Wanted: the pressure-bearing lid of a cooker, 100,000 a year. It sees 103 kPa at 121 °C, which lifts it with 4.35 kN. Heights are from the pan's flange top, angles from the handle with the lid shut.

- Pan: six lugs, 24° wide, 119 mm radius, centred at 0°, 60° and so on, with undersides at −3.25 mm. Between them the flange is 114 mm in radius. The lid drops on 30° away from shut, and the cook must see where.
- Gasket: back radius 120 mm; needs a flat seat 8.5 mm up, from 110.5 mm radius.
- Vent: M10 stud, upright in the centre; its nut hangs 27 mm below the lid's outer face and must stay above the brim.
- Safety plug: M14 stud, square to the surface, at 34 mm radius and 150°.
- Lock pin: 14 mm, radial at 0°, 23 mm up; its 16 mm collar lands on an upright wall of 106.5 mm radius.
- Handle: two M4 countersunk screws, 2 mm up, 8.5 mm either side of 0°.

The top may rise to 100 mm.

A flat top in 2.5 mm sheet would see 134 MPa even with its edge rigidly clamped, close to yield for aluminium 3003-H14. Crowned to a 440 mm radius, its middle carries the steam mostly in tension: 0.103 × 440 / (2 × 2.5) = 9 MPa. The bends at the shoulder remain to be tested.

The crown stands 64 mm above the flange, on a straight wall. That keeps the vent's nut well above the brim and gives the lock pin's collar its upright face.

The lid is drawn and restruck with a straight skirt, then pierced for the vent, the plug and the lock pin. Only then are six lugs pressed inward, each flat for 26° with 4° ramps at its ends. The handle's two screw holes are drilled and countersunk last: the countersinks end 0.35 mm above a lug's bend, which would pull them out of round. The lugs' tips stand at 115.3 mm radius, which clears the flange by 1.3 mm and overlaps the pan's lugs by 3.7 mm. With 725 N at its tip, a lug sees 725 × 6 / (54 × 2.5²/6) = 77 MPa.

A triangle, 0.2 mm deep on the shoulder, stands over the pan's handle when the lid is set on.

CAD program (CadQuery, mm):

```python
"""Lid: z from the top of its shoulder, 11 mm above the pan's flange top; PAN_H and SHOULDER_Z are from the hob."""

import math
import cadquery as cq

PAN_H = 182.5
PAN_T = 3.25
LUGS = 6
TWIST = 180 / LUGS
SHOULDER_Z = 193.5
DOME_R, CROWN_H, CROWN_R, KNUCKLE, DOME_FOOT = 106.5, 53, 440, 11, 4
SKIRT_R, SKIRT_H, SKIRT_BEND = 122.5, 20.5, 5
LID_LUG_ARC, LUG_RAMP, LUG_FOLDS = 26, 4, [(0, 90), (0.3, 72), (0.7, 18), (1, 0)]
LID_T, LUG_BEND = 2.5, 1
LUG_TOP = PAN_H - PAN_T - SHOULDER_Z
FOLD_Z = LUG_TOP + LUG_BEND
MARK_R, MARK_SIDE, MARK_LINE, MARK_DEPTH = 114, 7, 0.5, 0.2
LID_SCREW_Y, LID_SCREW_Z, LID_SCREW_HOLE, LID_SCREW_SINK = 8.5, -9, 4.5, 7.8
LOCK_Z = 12
LOCK_PLAY = 0.3
LOCK_D = 14
VENT_THREAD = 10
HOLE_PLAY = 0.2
PLUG_R, PLUG_ANGLE = 34, 150
SEAT_THREAD = 14
CROWN_CENTRE = cq.Location((0, 0, CROWN_H - CROWN_R))
PLUG_PLACE = (
    CROWN_CENTRE
    * cq.Location((0, 0, 0), (0, 0, 1), PLUG_ANGLE)
    * cq.Location((0, 0, 0), (0, 1, 0), math.degrees(math.asin(PLUG_R / CROWN_R)))
    * cq.Location((0, 0, CROWN_R))
)
LID_SCREW_PLACES = [
    cq.Location(
        (math.sqrt((SKIRT_R - LID_T) ** 2 - LID_SCREW_Y ** 2), s * LID_SCREW_Y, LID_SCREW_Z),
        (0, 1, 0),
        -90,
    )
    for s in (-1, 1)
]


def lid_form(inset, depth=SKIRT_H):
    """All that lies under the lid's sheet, inset from its outer face."""
    r, skirt, crown = DOME_R - inset, SKIRT_R - inset, CROWN_R - inset
    knuckle, foot, bend = KNUCKLE - inset, DOME_FOOT + inset, SKIRT_BEND - inset
    # the knuckle's centre, above the crown's centre, and the point where it meets the crown
    x = r - knuckle
    z = math.sqrt((crown - knuckle) ** 2 - x ** 2)
    reach = crown / (crown - knuckle)
    eaves = (x * reach, CROWN_H - CROWN_R + z * reach)
    return (
        cq.Workplane("XZ")
        .moveTo(0, -depth)
        .lineTo(skirt, -depth)
        .lineTo(skirt, -inset - bend)
        .tangentArcPoint((skirt - bend, -inset), relative=False)
        .lineTo(r + foot, -inset)
        .tangentArcPoint((r, -inset + foot), relative=False)
        .lineTo(r, CROWN_H - CROWN_R + z)
        .tangentArcPoint(eaves, relative=False)
        .tangentArcPoint((0, CROWN_H - inset), relative=False)
        .close()
        .revolve(360, (0, 0, 0), (0, 1, 0))
    )


def lid_mark():
    """The triangle that stands over the pan handle when the lid is set on."""
    size = 2 * MARK_SIDE / math.sqrt(3)
    return (
        cq.Workplane("XY")
        .center(MARK_R, 0)
        .polygon(3, size)
        .polygon(3, size - 4 * MARK_LINE)
        .extrude(MARK_DEPTH, both=True)
        .rotate((0, 0, 0), (0, 0, 1), -TWIST)
    )


def lid_shell():
    """The lid with its skirt still straight; the screw holes are cut here too, though they are made after the lugs."""
    shell = lid_form(0).cut(lid_form(LID_T)).cut(lid_mark())
    for place, d in (
        (cq.Location((0, 0, CROWN_H)), VENT_THREAD + HOLE_PLAY),
        (PLUG_PLACE, SEAT_THREAD + HOLE_PLAY),
        (cq.Location((DOME_R, 0, LOCK_Z), (0, 1, 0), 90), LOCK_D + LOCK_PLAY),
    ):
        shell = shell.cut(cq.Workplane("XY").cylinder(3 * LID_T, d / 2).val().moved(place))
    # the countersink stays open above its rim, where the skirt curves inward
    screw = (
        cq.Workplane("XZ")
        .polyline([
            (0, -2 * LID_T),
            (LID_SCREW_HOLE / 2, -2 * LID_T),
            (LID_SCREW_HOLE / 2, (LID_SCREW_HOLE - LID_SCREW_SINK) / 2),
            (LID_SCREW_SINK / 2, 0),
            (LID_SCREW_SINK / 2, 2 * LID_T),
            (0, 2 * LID_T),
        ])
        .close()
        .revolve(360, (0, 0, 0), (0, 1, 0))
    )
    for place in LID_SCREW_PLACES:
        shell = shell.cut(screw.val().moved(place))
    return shell


def skirt_section(angle, fold):
    """The foot of the skirt at an angle round the lid, folded inward by so many degrees."""
    bend = math.pi / 2 * (LUG_BEND + LID_T / 2)
    leg = SKIRT_H + FOLD_Z - bend
    turn = math.radians(fold)
    middle = SKIRT_R - LID_T / 2

    def knee(side, share):
        """The point at a share of the way round the bend."""
        if not fold:
            return (middle + side, FOLD_Z - bend * share)
        r = bend / turn
        return (
            middle - r + (r + side) * math.cos(turn * share),
            FOLD_Z - (r + side) * math.sin(turn * share),
        )

    def tip(side):
        x, z = knee(side, 1)
        return (x - leg * math.sin(turn), z - leg * math.cos(turn))

    inner, outer = -LID_T / 2, LID_T / 2
    section = cq.Workplane("XZ").transformed(rotate=(0, angle, 0)).moveTo(*knee(inner, 0))
    if fold:
        section = section.threePointArc(knee(inner, 0.5), knee(inner, 1))
    else:
        section = section.lineTo(*knee(inner, 1))
    section = section.lineTo(*tip(inner)).lineTo(*tip(outer)).lineTo(*knee(outer, 1))
    if fold:
        section = section.threePointArc(knee(outer, 0.5), knee(outer, 0))
    else:
        section = section.lineTo(*knee(outer, 0))
    return section.close()


half = LID_LUG_ARC / 2
folded, straight = skirt_section(-half, 90), skirt_section(-half - LUG_RAMP, 0)
ramp = cq.Solid.makeLoft([skirt_section(half + LUG_RAMP * share, fold).val() for share, fold in LUG_FOLDS])
window = straight.revolve(LID_LUG_ARC + 2 * LUG_RAMP, (0, 0, 0), (0, 1, 0))
lug = (
    folded.revolve(LID_LUG_ARC, (0, 0, 0), (0, 1, 0))
    .union(cq.Workplane(obj=ramp))
    .union(cq.Workplane(obj=ramp.mirror("XZ")))
)

places = [cq.Location((0, 0, 0), (0, 0, 1), 360 / LUGS * i) for i in range(LUGS)]
lid = lid_shell()
for place in places:
    lid = lid.cut(window.val().moved(place))

result = cq.Workplane(obj=lid.val().fuse(*[lug.val().moved(place) for place in places], tol=0.005).clean())
```
